A quadcopter carries its battery and action camera on this roof, strapped down, above a bay of electronics.

Positions in mm from the frame's centre, x forward:
- Eight M3 standoffs at (±42, ±14), (91.5, ±12) and (−91.5, ±10.5), screwed from above. Nothing may stand proud under the battery.
- Two upright camera plates below, with tabs 5 × 2.5 at (85, ±10.85); the roof clamps them.
- Battery lead, two wires side by side, 9 × 4.5, rises at the tail on the centre line.
- Propeller discs of 178 diameter turn about (±107, ±115); keep at least 5 clear.

Other needs:
- Payload 0.6 kg, pressing with 35 N in a full-throttle climb.
- The battery strap should not creep along the frame.
- As light and cheap as the load permits.
- Light rain, −10 to 40 °C.
- Yearly need: 2,000.

The load is modest, so 2.5 mm phenolic laminate is enough, drilled, countersunk and routed. I check it with all 35 N midway between the inner standoffs, 84 mm apart: 35 × 84 / 4 = 735 N mm. The waist is 33 mm wide and loses 15 mm to a pair of windows. The remaining 18 mm sees 39 MPa. Common grades break at about 100 MPa in bending, which leaves a factor of 2.5.

That margin lets me cut seven windows on each side of a 7 mm spine to save mass. Ears 38 mm across stand before and behind the waist and keep a strap from creeping past them.

Countersinks of 6.4 mm bring the eight screws flush and leave 0.9 mm of straight hole. A notch at the tail, 11 to 13 mm wide between its sides and about 10 mm deep, passes the battery lead. The camera slots have corners relieved for square tabs. At the nose, the nearest point to a propeller, the disc clears the edge by 11 mm.

The model, in CadQuery:

```python
"""Top plate."""

import cadquery as cq

PLATE_T = 2.5
M3_HOLE = 3.2
SINK_ANGLE = 90
TOP_SINK_D = 6.4  # DIN 7991 M3
NOSE_POST = (91.5, 12)
INNER_POST = (42, 14)
TAIL_POST = (-91.5, 10.5)
EDGE_R = 1
INSIDE_R = 1.5
LOBE_R = 2
NOSE_HALF = 15.7
NOSE_EAR = [(95, NOSE_HALF, LOBE_R), (96.5, 9, INSIDE_R)]
DECK_HALF, EAR_HALF, TAIL_END_HALF = 15.5, 19, 14.5
TOP_NOSE = [(86.5, 6.5, INSIDE_R), *NOSE_EAR[::-1], (54, NOSE_HALF, INSIDE_R), (50.5, EAR_HALF, EDGE_R)]
TOP_WAIST = [(29.5, EAR_HALF, EDGE_R), (27, 16.5, INSIDE_R)]
TOP_TAIL = [(-46.5, EAR_HALF, EDGE_R), (-50.5, DECK_HALF, INSIDE_R), (-68, DECK_HALF, INSIDE_R), (-73.5, 18.5, INSIDE_R), (-94, TAIL_END_HALF, INSIDE_R),
            (-96.5, 6.5, INSIDE_R), (-87.5, 5.5, INSIDE_R)]
TOP_TAIL_NOTCH = (-85.5, 0, 5)  # way for the battery lead
SPINE = 3.5
WINDOW_R = 0.9
CAMERA_WINDOW = [(69.5, SPINE), (81, SPINE), (75.5, 9.5), (64, 9.5)]
TOP_WINDOWS = [
    [(-83, SPINE), (-67.5, SPINE), (-73, 10), (-84, 8)],
    [(-58.5, SPINE), (-51, SPINE), (-45.5, 10.5), (-65, 10.5)],
    [(-38, SPINE), (-16, SPINE), (-21.5, 11), (-32.5, 11)],
    [(-4.5, SPINE), (9.5, SPINE), (4.5, 11), (-9.5, 11)],
    [(20.5, SPINE), (31, SPINE), (34.5, 11), (15.5, 11)],
    [(44.5, SPINE), (61.5, SPINE), (54.5, 10.5), (47.5, 10.5)],
    CAMERA_WINDOW,
]
CAMERA_GAP = 19  # 19 mm micro camera
CAMERA_FIT, TAB_FIT = 0.1, 0.05  # play of a tab on each side in its slot, across the sheet and along it
CAMERA_Y = CAMERA_GAP / 2 + CAMERA_FIT + PLATE_T / 2
TAB_X, TAB_W = 85, 5
SLOT_RELIEF_D = 1.3  # lets the square corners of a tab in


def right(points):
    """The same points on the other side of the centre line, in reverse order."""
    return [(x, -y, *rest) for x, y, *rest in reversed(points)]


def rear(points):
    """The same points mirrored from front to rear about the frame's centre, in reverse order."""
    return [(-x, y, *rest) for x, y, *rest in reversed(points)]


def pair(point):
    return [point, *right([point])]


def fore_and_aft(points):
    return [*points, *rear(points)]


def all_round(point):
    """A point at the front left, then at the front right, rear right and rear left."""
    return fore_and_aft(pair(point))


def profile(corners):
    """A closed wire through corners (x, y, radius)."""
    outline = cq.Wire.makePolygon([cq.Vector(x, y, 0) for x, y, _ in corners], close=True)
    face = cq.Face.makeFromWires(outline)
    for x, y, radius in corners:
        corner = min(face.Vertices(), key=lambda v: (v.Center() - cq.Vector(x, y, 0)).Length)
        face = face.fillet2D(radius, [corner])
    return face.outerWire()


def windows(row):
    """A row of windows and its mirror image."""
    return [profile([(x, y, WINDOW_R) for x, y in side]) for window in row for side in (window, right(window))]


INNER_POSTS = all_round(INNER_POST)
END_POSTS = [*pair(NOSE_POST), *pair(TAIL_POST)]


def tab_slots():
    """Slots for the camera plates' tabs, their corners relieved sideways."""
    x, y = TAB_W / 2 + TAB_FIT, PLATE_T / 2 + CAMERA_FIT
    d, r = SLOT_RELIEF_D, SLOT_RELIEF_D / 2
    return (
        cq.Workplane("XY")
        .moveTo(x, y)
        .threePointArc((x - r, y + r), (x - d, y))
        .lineTo(d - x, y)
        .threePointArc((r - x, y + r), (-x, y))
        .lineTo(-x, -y)
        .threePointArc((r - x, -y - r), (d - x, -y))
        .lineTo(x - d, -y)
        .threePointArc((x - r, -y - r), (x, -y))
        .close()
        .extrude(PLATE_T)
        .translate((TAB_X, CAMERA_Y, 0))
        .mirror("XZ", union=True)
    )


half = [*TOP_NOSE, *fore_and_aft(TOP_WAIST), *TOP_TAIL]
outline = profile([*half, TOP_TAIL_NOTCH, *right(half)])
plate = (
    cq.Workplane("XY").add(outline).toPending().extrude(PLATE_T)
    .cut(cq.Workplane("XY").add(windows(TOP_WINDOWS)).toPending().extrude(PLATE_T))
    .cut(tab_slots())
    .faces(">Z").workplane(origin=(0, 0, 0))
    .pushPoints([*INNER_POSTS, *END_POSTS])
    .cskHole(M3_HOLE, TOP_SINK_D, SINK_ANGLE)
)

result = plate
```
